Operators watch the machine work through a hood over the console, and lift it several times an hour. Design the pane. It must stop a flung part and cut the glare a little.

Measure x from the console's middle and s up the slope from the hood's foot line. The space is 714 mm wide and ends at s = 300. Three friction hinges of 5 Nm each sit at x = 0 and ±240. Their leaves are 60 mm wide and lie on the pane's upper face, with M6 holes 19 mm either side of each hinge's middle at s = 278.5. An aluminium handle runs along the front, with M4 threads at x = 0 and ±300, s = 14. Buttons at x = ±325, s = 62, take one M4 each; the right one's screw also holds a switch magnet under the pane.

150 a year, indoors.

Polycarbonate is tough enough for a guard, and comes tinted. I keep the pane flat, so it is simply routed from sheet and drilled in a jig.

It is 710 x 295 mm, which leaves 2 mm at each side and 5 at the rear. The thickness follows from the hinges. Each brings 5 Nm into a strip about 60 mm wide, less two 6.6 mm holes. At 5 mm thick that is 5,000 / (46.8 × 5² / 6) = 26 MPa, under half of the material's yield. The pane weighs 1.3 kg.

Six 6.6 mm holes take the hinges, three of 4.5 mm the handle, and two more the buttons, one of them with the magnet. Polycarbonate grows more than the aluminium handle: over 300 mm and 20 °C the difference is 0.25 mm, which the 4.5 mm holes just allow round an M4 screw. The corners are rounded to 3 mm.

The part in CadQuery (millimetres):

```python
"""Hood."""

import cadquery as cq

SIDES = (-1, 1)
CONSOLE = 357
HOOD_DEPTH = 295
HOOD_T = 5
METRIC = {4: (0.7, 4.5, 7, 3), 6: (1, 6.6, 10, 5)}

HOOD_HINGES = [(x, HOOD_DEPTH + 2.5) for x in (-240, 0, 240)]
HOOD_BOLTS = [(x + side * 19, y - 19) for x, y in HOOD_HINGES for side in SIDES]
HANDLE_SCREWS = [(x, 14) for x in (-300, 0, 300)]
KNOB_X, KNOB_Y = 325, 62
KNOB_SCREWS = [(-KNOB_X, KNOB_Y)]
ACTUATOR_SCREW = [(KNOB_X, KNOB_Y)]


def make_hood():
    return (
        cq.Workplane("XY")
        .box(2 * CONSOLE - 4, HOOD_DEPTH, HOOD_T, centered=(True, False, False))
        .edges("|Z")
        .fillet(3)
        .faces(">Z")
        .workplane(origin=(0, 0, HOOD_T))
        .pushPoints(HANDLE_SCREWS + KNOB_SCREWS + ACTUATOR_SCREW)
        .hole(METRIC[4][1])
        .pushPoints(HOOD_BOLTS)
        .hole(METRIC[6][1])
    )


result = make_hood()
```
